A curved door hangs from above and turns about an upright axis. If someone pushes its lower edge inward, it should meet a roller and keep turning. Design that roller.
- It turns on an upright shoulder screw, 6 mm diameter with a 16 mm shoulder and a 10 mm head above.
- The door's foot carries an aluminium band. Its inner face passes 8 mm from the screw's axis, from 6 to 18 mm above the roller's seat.
- Unpushed, the band must clear the roller by at least 1 mm.
- Push: 30 N, all on one roller.
- It sits beside a food compartment, so no grease.
- Four to a robot, 12,000 a year.

Running dry on a steel screw points to acetal, and a plain moulded sleeve needs no bearing. Under 30 N the bore sees 30 / (6 × 15.7) = 0.3 MPa.

With the band 8 mm from the axis, a 13 mm diameter leaves 1.5 mm of air, so the roller is idle until the door is pushed. It is 15.7 mm long, which leaves 0.3 mm of end play on the 16 mm shoulder. The bore opens from 6.2 to 6.5 mm as draft.

The outside is largest 3 mm above the seat and tapers slightly both ways from there. The mould parts and is gated on that crown. The band only begins at 6 mm, so it never runs over the parting line or the gate mark. The upper edge is bevelled.

The part in build123d (millimetres):

```python
"""Door roller."""

from build123d import *

ROLLER_D = 13
ROLLER_L = 16
ROLLER_CROWN = 3


def turned(profile, arc=360):
    """A body of revolution through (radius, height), where a third number rounds the corner; part of a turn lies evenly about -y."""
    with BuildPart() as body:
        with BuildSketch(Plane.XZ.rotated((0, 0, -90 - arc / 2))) as outline:
            Polygon(*[corner[:2] for corner in profile], align=None)
            for r, z, rounding in (corner for corner in profile if len(corner) == 3):
                fillet(outline.vertices().sort_by_distance((r, z))[0], rounding)
        revolve(axis=Axis.Z, revolution_arc=arc)
    return body.part


r = ROLLER_D / 2

result = turned([(3.1, 0), (r - 0.1, 0), (r, ROLLER_CROWN), (r - 0.12, ROLLER_L - 1.3), (r - 1, ROLLER_L - 0.3), (3.25, ROLLER_L - 0.3)])
```
